In a cleaning robot, the brush housing swings on two short steel pins that lie in open saddles on the chassis. This part shuts a pin into its saddle.

Datum: the pilot hole in the saddle post's top face.
- Pilot hole: 1.75 mm, for a 2.2 mm thread-forming screw with a 4.2 mm head.
- Pin: 3 mm across, axis 6 mm ahead of the hole and 1.7 mm under the top face. It must stay free to turn.
- Post top: 5.7 mm wide with round ends, whose centres lie at 0 and 8 mm.
- A swinging arm passes 3.2 mm to one side of the hole.
- Load: 18 N upward on the pin, when the robot lands on its brush guard.
- The same piece serves left and right; 100,000 a year.

The pin's top lies 0.2 mm under the post's face, so a flat plate traps it without pinching it. No seat has to be shaped in the plate.

The plate copies the post's outline: 5.7 mm wide, with round ends 8 mm apart. That covers the saddle and leaves 0.35 mm to the swinging arm. Being symmetrical, it fits either side.

One screw is strong enough. From the edge of its head to the pin is 6 − 2.1 = 3.9 mm, so 18 N bends the plate with 70 N·mm. At 1.6 mm thick its section modulus is 2.4 mm³, which gives 29 MPa. ABS yields at about 40, so this is enough for a rare landing, though not generous.

But one screw doesn't keep the plate straight. The screw can turn it while being tightened, on the left post toward the arm. With the far end's centre 8 mm from the screw, 2.5° would use up the 0.35 mm, and the plate would rub on the arm. So its far end reaches 1.1 mm further and carries a lip, 1 mm thick and 1.5 mm deep, that hangs round the post's end with 0.1 mm of play, 45° to each side of the middle. The lip's corners lie 2.8 mm from the plate's centre line, so they come no nearer to the arm than the plate's sides. It meets the post once the end has moved 0.1 / sin 45° = 0.14 mm sideways, which leaves 0.21 mm to the arm. If the plate also sits 0.15 mm forward, as its hole allows, the lip meets the post only after 2.4°: the end has then moved 0.33 mm, and only 0.02 mm is left. So the plate must be pushed back, its lip against the post, while the screw is driven; that leaves 0.3 mm.

It is injection moulded in ABS with an edge gate. The 2.5 mm hole clears the screw.

The part in build123d (millimetres):

```python
"""Pivot clamp. Shuts a pivot pin of the roller housing into its saddle"""

import math
from build123d import *

THIN = 1.6
DRAFT = 0.6  # degrees
SMALL_CLEAR = 2.5
LIP_T, LIP_DEPTH, LIP_PLAY = 1, 1.5, 0.1  # the lip round the post's far end keeps the plate straight


def heading(a, b):
    return math.degrees(math.atan2(b[1] - a[1], b[0] - a[0]))


def discs(places, d):
    with BuildSketch() as sketch:
        with Locations(*places):
            Circle(d / 2)
    return sketch.sketch


def disc(d, at=(0, 0)):
    return discs([at], d)


def outline(*points):
    area = sum(a[0] * b[1] - a[1] * b[0] for a, b in zip(points, points[1:] + points[:1]))
    with BuildSketch() as sketch:
        Polygon(*(points if area > 0 else points[::-1]), align=None)
    return sketch.sketch


def slot(a, b, width):
    with BuildSketch() as sketch:
        with Locations(((a[0] + b[0]) / 2, (a[1] + b[1]) / 2)):
            SlotCenterToCenter(math.dist(a, b), width, rotation=heading(a, b))
    return sketch.sketch


def drafted(sketch, z0, z1, draft=DRAFT, on=Plane.XY):
    """The sketch, laid at z0 and drawn out to z1; it narrows on the way, or widens if the draft is negative."""
    solids = []
    for face in sketch.faces():
        solid = Solid.extrude(face.moved(Pos(0, 0, z0)), (0, 0, z1 - z0))
        if draft:
            solid = solid.draft([f for f in solid.faces() if abs(f.normal_at().Z) < 0.5], Plane((0, 0, z0), z_dir=(0, 0, z1 - z0)), draft)
        solids.append(solid.moved(on.location))
    return solids[0] if len(solids) == 1 else Part(solids)


def pad(sketch, z0, z1, draft=DRAFT, on=Plane.XY):
    add(drafted(sketch, z0, z1, draft, on))


def pocket(sketch, z0, z1, draft=DRAFT, on=Plane.XY):
    add(drafted(sketch, z0, z1, draft, on), mode=Mode.SUBTRACT)


with BuildPart() as clamp:
    pad(slot((0, 0), (0, 8), 5.7), 0, THIN)
    inner = 5.7 + 2 * LIP_PLAY
    end = disc(inner + 2 * LIP_T, (0, 8)) & outline((0, 8), (6, 14), (-6, 14))  # 45 degrees to each side, clear of the arm
    pad(end, 0, THIN)
    pad(end - disc(inner, (0, 8)), 0, -LIP_DEPTH)  # the lip
    pocket(disc(SMALL_CLEAR), 0, THIN, 0)

result = clamp.part
```
